- First cushion of a robot's waist stop: it softens the touch before the steel pin inside it bends.
- Datum: the pin's axis and the floor of the well in which it stands, 180 mm behind the waist axis.
- Pin: 20 mm diameter, rising 60 mm from the well's floor.
- Well: 24 mm radially, 40 mm along the turning direction, 20 mm deep, with corner radii of 11.5 mm.
- Striker: a lug on the turning part, 40 mm wide with flat flanks, passing 33 to 59 mm above the well's floor. It must touch the buffer 167.5° from straight ahead, on either side.
- A disc of 165 mm radius turns above the 31 mm level.
- Blow of about 165 J, most of it for the pin. Grease and paint mist, 5 to 45 °C.
- Replaceable by hand; 300 a year.

At 167.5° the lug's centre line is 12.5° from the pin, so its flank comes to about 19 mm from the pin's axis. That makes the buffer 38 mm long. Across, it is 24 mm and fills the well, which keeps it from turning, so its thick sides always face the lug. It also leaves 3 mm to the turning disc.

The bore is 19.6 mm, so the rubber grips the 20 mm pin and needs no fastener. On the striking sides 9.2 mm of rubber remain, enough for about 5 mm of squeeze before the pin takes over. On the other two sides 2.2 mm only hold it together. The height of 59 mm covers the lug's full face and ends just under the top of the pin.

I choose nitrile rubber for the grease. The shape is one constant section with a through hole, so a simple two-part press mould with a core pin makes it.

The part in FreeCAD (millimetres):

```python
"""Stop buffer. It grips the pin, and the well keeps its thick sides toward the lug."""

import FreeCAD as App
import Part
from FreeCAD import Vector

STOP_PIN = 20
BUFFER_W = 24
BUFFER_L = 38
BUFFER_H = 59
BUFFER_PRESS = 0.4

block = Part.makeBox(BUFFER_W, BUFFER_L, BUFFER_H, Vector(-BUFFER_W / 2, -BUFFER_L / 2, 0))
uprights = [e for e in block.Edges if e.BoundBox.ZLength > BUFFER_H / 2]
block = block.makeFillet(BUFFER_W / 2 - 0.5, uprights)

well = Part.makeCylinder((STOP_PIN - BUFFER_PRESS) / 2, BUFFER_H + 2, Vector(0, 0, -1))

result = block.cut(well)
Part.show(result)
```
